This piece joins three others at the front of a probe's handle. Ahead of it is a hard-drawn steel stem, 6 mm outside and 4 mm inside, which must not be heated. Behind it is a brass tube, 5 mm outside and 4.2 mm inside, that anchors the lead. Around it is a nylon handle with a 12 mm bore, a 0.5 mm chamfer at the mouth and a flat nose 16 mm across. All share one axis, and a ceramic insulator of 3.5 mm passes right through. The hand pushes the stem on the work with 150 N. A knock puts 20 N sideways on the tip, 225 mm ahead of the nose, and the lead may pull the brass tube rearward with 30 N. The handle is pushed on last, without turning, and must not twist or come off. Yearly need: 2,000, for dry workshops.

The push on the stem and the pull on the lead both act rearward, so a 16 × 2 mm flange on the handle's nose takes them directly. The bush is turned from 304 stainless bar.

Heat would soften the stem, so it is bonded in a 6.1 mm socket, 12 mm deep, a length of two diameters against the side load. The brass tube is bonded in a 5.1 mm socket, 8 mm deep: 30 / (π × 5 × 8) = 0.24 MPa. Between the sockets a 2 mm web with a 4.2 mm bore gives both tubes a seat and lets the insulator through.

The shank is 20 mm long. Its last 5 mm, at 11.9 mm, enters the handle first and guides it straight. The 15 mm knurl follows, with crests at 12.4 mm that bite into the nylon against twist and withdrawal.

CAD program (FreeCAD, mm):

```python
"""Front bush."""

import FreeCAD as App
import Part
from FreeCAD import Vector

SOCKET_D = 6.1
BUSH_SOCKET = 12
BUSH_BORE = 4.2
FLANGE_D, FLANGE_T, EDGE = 16, 2, 0.2
KNURL_D, KNURL_L, SHANK_D, SHANK_L, SHANK_CHAMFER = 12.1, 15, 11.9, 20, 0.5  # the knurl's crests rise to 12.4 and bite into the handle
ANCHOR_SOCKET_D = 5.1
ANCHOR_SOCKET = 8


def cylinder(d, x, length):
    return Part.makeCylinder(d / 2, length, Vector(x, 0, 0), Vector(1, 0, 0))


def edges_at(shape, x):
    return [e for e in shape.Edges if abs(e.CenterOfMass.x - x) < 1e-3]


bush = cylinder(FLANGE_D, -FLANGE_T, FLANGE_T).multiFuse([
    cylinder(KNURL_D, 0, KNURL_L),
    cylinder(SHANK_D, KNURL_L, SHANK_L - KNURL_L),
])
bush = bush.makeChamfer(EDGE, edges_at(bush, -FLANGE_T))
bush = bush.makeChamfer(SHANK_CHAMFER, edges_at(bush, SHANK_L))
bush = bush.cut(cylinder(BUSH_BORE, -FLANGE_T, FLANGE_T + SHANK_L))
bush = bush.cut(cylinder(SOCKET_D, -FLANGE_T, BUSH_SOCKET))
bush = bush.cut(cylinder(ANCHOR_SOCKET_D, SHANK_L - ANCHOR_SOCKET, ANCHOR_SOCKET))

result = bush
Part.show(result)
```
